**Background.** The last joint of a robot's finger ends in a peg, and this part is the visible tip on it. All ten fingers use the same one, so 100 are needed a year.

**Requirements**
- The peg is 10 × 10 mm with 1 mm corners and 10 mm long. It stands on a flat shoulder of 22 × 18 mm with 6 mm corners.
- A 1.7 mm pilot hole enters the peg's side, along the 18 mm direction, 6 mm from the shoulder.
- A line and an elastic cord come out of the shoulder 8 mm either side of the centre, along the 22 mm direction. Each ends in a knot that needs about 5 mm of depth.
- The finger should end 45 to 55 mm beyond the shoulder.
- The tip presses with up to 6 N, and visitors shake it by the hand.
- It must come off to retie a cord.

A tip gets touched, knocked and taken off, but it carries only 6 N, so a light PETG filament print will do.

The outside matches the shoulder at 22 × 18 mm and tapers over 49 mm to 18 × 16 mm, with a 6.5 mm rounding at the end. It prints standing on its open end, which keeps the rounded end free of support marks.

The socket is 10.4 mm square, 0.2 mm clear on each side of the peg. It is 11 mm deep, so the tip seats on the shoulder and not on the peg's end. Beyond it the inside opens out into a hollow that saves weight, at about 47° to the axis along the 22 mm direction and 30° along the 18 mm direction.

A slot 19 mm long, 4.8 mm wide and 5 mm deep crosses the mouth and takes both knots. One 2.2 mm screw from the side holds the tip. Its head sits in a 4.6 mm recess, just below the surface, with 1.7 mm of wall under it.

The part in build123d (millimetres):

```python
"""Fingertip. The origin is on the axis of the finger's last joint, and the peg's shoulder is at z = -19.
The tip points down, and x runs along the 22 mm direction."""

from functools import cache
from build123d import *

SLIP = 0.2  # a side, between printed pieces
FINGER_T = 22
FINGER_W = 18
FINGER_R = 6
LINK_END = -19
TIP_END = -68
TIP_SCREW = (0, 6.9, -25)
LINE_X = 8
TIP_HOLE = (2, -48)
ADD = Mode.ADD
CUT = Mode.SUBTRACT


def block(x, y, z, mode=ADD, at=Location()):
    """A box between two values on each axis."""
    with Locations(at * Pos(sum(x) / 2, sum(y) / 2, sum(z) / 2)):
        Box(abs(x[1] - x[0]), abs(y[1] - y[0]), abs(z[1] - z[0]), mode=mode)


def rods(d, spots, way, length, mode=ADD, at=Location()):
    """Round bosses that run from the spots along way."""
    with Locations(*[at * Plane(p, z_dir=way).location for p in spots]):
        Cylinder(d / 2, length, align=(Align.CENTER, Align.CENTER, Align.MIN), mode=mode)


def holes(d, spots, way, depth, sink=0, at=Location()):
    """Holes from the spots along way, countersunk at 90 degrees to the diameter sink."""
    rods(d, spots, way, depth, CUT, at)
    if sink:
        with Locations(*[at * Plane(p, z_dir=way).location for p in spots]):
            Cone(sink / 2, d / 2, (sink - d) / 2, align=(Align.CENTER, Align.CENTER, Align.MIN), mode=CUT)


def slab(width, depth, radius, plane, thickness, mode=ADD):
    """A rounded rectangle on the plane, extruded along its normal."""
    with BuildSketch(plane) as sketch:
        RectangleRounded(width, depth, radius)
    extrude(sketch.sketch, amount=thickness, mode=mode)


def lofted(rows, mode=ADD):
    """A smooth body through rows of (z, width, depth, corner radius)."""
    sections = []
    for z, width, depth, radius in rows:
        with BuildSketch(Plane.XY.offset(z)) as sketch:
            RectangleRounded(width, depth, radius)
        sections.append(sketch.sketch)
    loft(sections, mode=mode)


@cache
def make_fingertip():
    with BuildPart() as tip:
        lofted([(TIP_END, FINGER_T - 4, FINGER_W - 2, 7.5), (LINK_END, FINGER_T, FINGER_W, FINGER_R)])
        fillet(tip.edges().group_by(Axis.Z)[0], 6.5)
        slab(10 + 2 * SLIP, 10 + 2 * SLIP, 1, Plane.XY.offset(LINK_END - 11), 11, CUT)
        lofted([(TIP_END + 5, FINGER_T - 9, FINGER_W - 7, 5), (LINK_END - 14, FINGER_T - 4.5, FINGER_W - 4, FINGER_R - 1.2)], CUT)
        lofted([(LINK_END - 14, FINGER_T - 4.5, FINGER_W - 4, FINGER_R - 1.2), (LINK_END - 10.5, 10, 10, 1)], CUT)
        holes(TIP_HOLE[0], [(0, -FINGER_W, TIP_HOLE[1])], (0, 1, 0), 2 * FINGER_W)
        block((-LINE_X - 1.5, LINE_X + 1.5), (-2.4, 2.4), (LINK_END - 5, LINK_END), CUT)  # room for the knots
        holes(4.6, [TIP_SCREW], (0, 1, 0), 3)
        holes(2.4, [TIP_SCREW], (0, -1, 0), 3)
    return tip.part


result = make_fingertip()
```
